This is the top part of a reusable fluorescence cell. Users hold the cell by it and fill it through it.

Requirements, with heights from its underside:

- Below: a 12.5 mm square quartz layer with a 3 mm square chamber on the axis, 4.2 mm deep. The joint must resist ethanol and not glow.
- Holder: 12.65 mm square pocket, ending at 12.9 mm. Leave 12 mm above it for fingers; top at 33 mm or less.
- Stopper: a 12 mm flange lands on top. Its 8 mm plug reaches 7.2 mm down; ribs 9.10 to 9.15 mm across, 2.5 to 5.5 mm down, seal in a 9.00 mm bore and press outward with about 107 N in all.
- Pipette tips, 1 mm across at the end and 7 mm at 35 mm up, reach the chamber without catching.
- A 70 µl fill stands 1.5 mm or more above the underside, without trapped bubbles.
- Absorb stray light.
- 4 to 60 °C; 3,000 a year.

Black quartz glass absorbs light through its depth and can be fused to the layer below without glue. The block is sawn, and ground to 12.5 mm square and 27.9 mm high after fusing, which leaves 15 mm for the fingers.

Inside, the room only narrows downward, so tools reach all of it from the top. The 9 mm seat runs on as a well for the tip. A cone at 20 degrees to the axis leads to the 3 mm square, which is pierced ultrasonically. The cone runs out in the square's walls 0.8 mm above the underside, leaving no ledge or ceiling. A 70 µl fill stands 2.9 mm up.

The mouth opens to 10 mm at 20 degrees, and a 3 mm radius blends it into the seat so that no edge scrapes the ribs. The wall beside the seat is 1.75 mm. The ribs' mean hoop pull is 107/2π = 17 N over about 1.75 × 3 mm, or 3 MPa on average; quartz breaks near 50.

CAD program (CadQuery, mm):

```python
"""Upper body. Black block with the mouth, stopper seat and funnel, which ends in the chamber's own square."""

from math import radians, tan
import cadquery as cq

SIDE = 12.5
HEIGHT = 45
BEAM_Z = 15
BEVEL = 0.4
PATH = 3
WINDOW_H = 4.2
UPPER_Z = BEAM_Z + WINDOW_H / 2
UPPER_H = HEIGHT - UPPER_Z
MOUTH_D = 10
SEAT_D = 9  # ground and polished; runs on down as the well for a 200 ul pipette tip
LEAD_ANGLE = 20  # to the axis
LEAD_R = 3  # blends the lead-in into the seat, so no edge scrapes the ribs
LEAD_IN = (MOUTH_D - SEAT_D) / 2 / tan(radians(LEAD_ANGLE))
CHAMBER_H = 5  # 45 ul; the square runs on above the windows
THROAT_H = CHAMBER_H - WINDOW_H
FUNNEL_ANGLE = 20  # to the axis; the cone runs out in the square's walls and leaves no ledge
FUNNEL_TOP = THROAT_H + (SEAT_D - PATH) / 2 / tan(radians(FUNNEL_ANGLE))
BORE = [(PATH / 2, THROAT_H), (SEAT_D / 2, FUNNEL_TOP), (SEAT_D / 2, UPPER_H - LEAD_IN), (MOUTH_D / 2, UPPER_H)]

bore = (
    cq.Workplane("XZ")
    .polyline([(0, THROAT_H), *BORE, (0, UPPER_H)])
    .close()
    .revolve(360, (0, 0), (0, 1))
    .edges(cq.selectors.NearestToPointSelector((0, 0, UPPER_H - LEAD_IN)))
    .fillet(LEAD_R)
)

body = (
    cq.Workplane("XY")
    .rect(SIDE, SIDE)
    .extrude(UPPER_H)
    .edges("|Z or >Z")
    .chamfer(BEVEL)
    .cut(cq.Workplane("XY").rect(PATH, PATH).extrude(UPPER_H))
    .cut(bore)
)

result = body
```
